Shaped like a cockpit, this piece closes the front of a toy spacecraft and should look like dark polished glass that play does not scratch off. Heights count from the body's seam and x runs toward the tail: the lower body's rim is an ellipse from a nose at x = -70.5 to a half width of 31 mm at x = -20, with a lip 1 mm high and 0.9 mm thick standing 1.05 mm inside it, and the rear neighbour, 22 mm high, ends on a plane that starts at x = -17.5 and leans 12.5° forward. That neighbour's wings, 4.5 mm high, run on beside this piece to x = -37 and come as near as 32 mm to the middle. Two 2.5 × 10 mm screws come up at (-40, ±12) from wells that end 8 mm high, a knob's rim comes down to 26 mm above the seam behind x = -24, and a child may pull with 70 N; 100,000 a year.

Gloss that cannot scratch off has to come from the plastic itself, so the canopy is black ABS from a polished cavity, with no paint. Fine scratches may still dull it, but the colour stays. It parts at the rim, and the gate sits at a rear corner.

The skin is 2 mm thick and stands 23.5 mm high, 1.5 mm above its neighbour and 0.3 mm wider on each side. That small step hides any mismatch between two mouldings of different colour. It still leaves 2.5 mm under the pressed knob and 0.7 mm beside the wings. The rear edge follows the leaning plane with a 0.2 mm gap.

At the seam the inside is cut back to leave a skirt that drops over the lip and locates the piece sideways. Two bosses with 2 mm pilots hang from the roof to the screw wells. Each gives about 8 mm of thread and takes 35 N of a pull midway between them; a pull at the nose loads them more and is to be tested. No screw shows from above, but plain bosses might: at the roof their walls are 1.8 mm thick, 90% of the skin, where about half is usual under gloss. A plain root would be 2.4 mm thick at its thickest, and sink marks would be likely in the polish. So a groove 0.6 mm deep and 1.2 mm wide runs round each boss in the inside of the skin, and the pilot goes in as deep, which brings the root down to the skin's own 2 mm. The skin left there is 1.4 mm thick, with about half the strength in bending. The first mouldings are to be checked for sink, and the pull at the nose tested with the groove in place.

The model, in FreeCAD:

```python
"""Canopy."""

import math
import FreeCAD as App
import Part
from FreeCAD import Vector

POD_WALL = 2.0  # thick enough for a stepped lip
DRAFT = 1.0
CORE_DRAFT = 0.5
PLAY = 0.1
PILOT_D = 2.0
BOSS_D = 5.0
GROOVE_D, GROOVE_DEEP = 8, 0.6  # keeps the root of a boss no thicker than the skin
POD_NOSE, POD_FULL, POD_TAIL, POD_HALF = -70.5, -20, 61.5, 31
CANOPY_ROWS = ((POD_FULL, POD_HALF + 0.3, 23.5, 4.5), (-14, POD_HALF + 0.3, 23.5, 4.5))
CANOPY_END = (POD_NOSE, 0, 0.1, 2.1)
CANOPY_X, CANOPY_LEAN = -17.5, 12.5
LIP_H = 1
SKIRT_T = 0.9
CANOPY_GAP = 0.2
TURRET_Z = 28
WELL_Z = 8
CANOPY_SCREWS = [(-40, s * 12) for s in (-1, 1)]
PAST_SEAM = 0.5


def slope(degrees):
    return math.tan(math.radians(degrees))


def peg(d, z0, z1, draft=CORE_DRAFT):
    """A round pin that is d across at z0 and narrows toward z1; a negative draft widens it."""
    return Part.makeCone(d / 2, d / 2 - (z1 - z0) * slope(draft), z1 - z0, Vector(0, 0, z0))


def spline(points, start, end):
    """A cubic spline through points at parameters 0, 1, 2..., with the given end derivatives."""
    count = len(points)
    first = points[0] + start * (1 / 3)
    last = points[-1] - end * (1 / 3)
    # Tridiagonal system for the inner poles
    diagonal = [7 / 12] + [2 / 3] * (count - 4) + [7 / 12]
    inner = list(points[1:-1])
    inner[0] = inner[0] - first * 0.25
    inner[-1] = inner[-1] - last * 0.25
    for i in range(1, len(inner)):
        w = 1 / (6 * diagonal[i - 1])
        diagonal[i] -= w / 6
        inner[i] = inner[i] - inner[i - 1] * w
    inner[-1] = inner[-1] * (1 / diagonal[-1])
    for i in reversed(range(len(inner) - 1)):
        inner[i] = (inner[i] - inner[i + 1] * (1 / 6)) * (1 / diagonal[i])
    curve = Part.BSplineCurve()
    curve.buildFromPolesMultsKnots([points[0], first, *inner, last, points[-1]],
                                   [4] + [1] * (count - 2) + [4],
                                   [float(k) for k in range(count)], False, 3)
    return curve


def section(x, half, high, fullness):
    """Half a superellipse across x, with draft, that starts a little past the seam."""
    high += PAST_SEAM
    lean = min(slope(1.5) * high, half / 2)
    turns = [k * math.pi / 400 for k in range(401)]
    rise = [math.sin(t) ** (2 / fullness) if 0 < k < 400 else 0 for k, t in enumerate(turns)]
    fine = [Vector(x, (half - lean * r) * math.copysign(abs(math.cos(t)) ** (2 / fullness), math.cos(t)), high * r - PAST_SEAM)
            for t, r in zip(turns, rise)]
    run = [0]
    for a, b in zip(fine, fine[1:]):
        run.append(run[-1] + (b - a).Length)
    spots = [run[-1] * (k / 16 - math.sin(k * math.pi / 8) / 12) for k in range(17)]
    points = [fine[0]]
    for s in spots[1:-1]:
        i = sum(r <= s for r in run) - 1
        points.append(fine[i] + (fine[i + 1] - fine[i]) * ((s - run[i]) / (run[i + 1] - run[i])))
    ways = [Vector(0, -lean, way * high).normalize() * spots[1] for way in (1, -1)]
    arch = spline([*points, fine[-1]], *ways)
    return Part.Wire([arch.toShape(), Part.LineSegment(fine[-1], fine[0]).toShape()])


def rounded(row, end, inset):
    """Rows that close a body on a quarter ellipse, from row to end."""
    x, half, high, fullness = row
    tip, keep_half, keep_high, tip_fullness = end
    depth = tip - x - math.copysign(inset, tip - x)
    turns = [math.radians(a) for a in range(8, 89, 8)]
    return [(x + depth * math.sin(t), half * (keep_half + (1 - keep_half) * math.cos(t)), high * (keep_high + (1 - keep_high) * math.cos(t)),
             tip_fullness + (fullness - tip_fullness) * math.cos(t)) for t in turns]


def faired(rows, count=49):
    """Rows on curves through the given ones that never overshoot, closer together toward the ends."""
    steps = [math.dist(a[:3], b[:3]) for a, b in zip(rows, rows[1:])]
    rates = [[(v - u) / h for u, v in zip(a, b)] for a, b, h in zip(rows, rows[1:], steps)]
    slopes = [rates[0], *([2 * p * q / (p + q) if p * q > 0 else 0 for p, q in zip(a, b)] for a, b in zip(rates, rates[1:])), rates[-1]]
    out = []
    for i in range(count):
        share = i / (count - 1)
        s, k = sum(steps) * (share - math.sin(2 * math.pi * share) / 9), 0
        while k < len(steps) - 1 and s > steps[k]:
            s, k = s - steps[k], k + 1
        t, h = s / steps[k], steps[k]
        out.append([(1 + 2 * t) * (1 - t) ** 2 * a + t * (1 - t) ** 2 * h * p + t * t * (3 - 2 * t) * b + t * t * (t - 1) * h * q
                    for a, b, p, q in zip(rows[k], rows[k + 1], slopes[k], slopes[k + 1])])
    return out


def hull(rows, nose, inset):
    """A smooth body through rows, above the seam and inset from the skin."""
    rows = [(x, half - inset, high - inset, fullness) for x, half, high, fullness in rows]
    rows = rounded(rows[0], nose, inset)[::-1] + rows
    return Part.makeLoft([section(*row) for row in faired(rows)], True, False, False, 8)


def canopy_hull(inset=0):
    return hull(CANOPY_ROWS, CANOPY_END, inset)


def canopy_side(gap=0):
    """The space above the seam and ahead of the leaning plane on which canopy and upper shell meet."""
    x, front, top, half = CANOPY_X - gap, POD_NOSE - 10, 40, POD_HALF + 10
    outline = Part.makePolygon([Vector(x, -half, 0), Vector(x - top * slope(CANOPY_LEAN), -half, top),
                                Vector(front, -half, top), Vector(front, -half, 0), Vector(x, -half, 0)])
    return Part.Face(outline).extrude(Vector(0, 2 * half, 0))


def seam_outline(inset):
    """The plan of the pod at the seam."""
    half, tail = POD_HALF - inset, POD_TAIL - inset
    ellipse = Part.Ellipse(Vector(POD_FULL, 0, 0), POD_FULL - POD_NOSE - inset, half)
    nose = ellipse.toShape(math.pi / 2, 3 * math.pi / 2)
    sides = Part.makePolygon([Vector(POD_FULL, -half, 0), Vector(tail, -half, 0),
                              Vector(tail, half, 0), Vector(POD_FULL, half, 0)])
    return Part.Face(Part.Wire([nose, *sides.Edges]))


def screw_boss(z0, z1):
    # A cored boss that hangs from a roof down to its screw well at z0
    return peg(BOSS_D, z0, z1, -DRAFT).cut(peg(PILOT_D, z0, z1))


inside = canopy_hull(POD_WALL)

# follows the slope of the skin; the pilot goes as deep
groove = peg(GROOVE_D, WELL_Z, TURRET_Z).translated(Vector(*CANOPY_SCREWS[1], 0))
groove = groove.common(inside.translated(Vector(0, 0, GROOVE_DEEP)))

room = inside.fuse([groove, groove.mirror(Vector(0, 0, 0), Vector(0, 1, 0))]).removeSplitter()
for x, y in CANOPY_SCREWS:
    room = room.cut(screw_boss(WELL_Z, TURRET_Z).translated(Vector(x, y, 0)))

canopy = canopy_hull().common(canopy_side(CANOPY_GAP))
canopy = canopy.cut(room)
canopy = canopy.cut(seam_outline(SKIRT_T).extrude(Vector(0, 0, LIP_H + 2 * PLAY)))

result = canopy
Part.show(result)
```
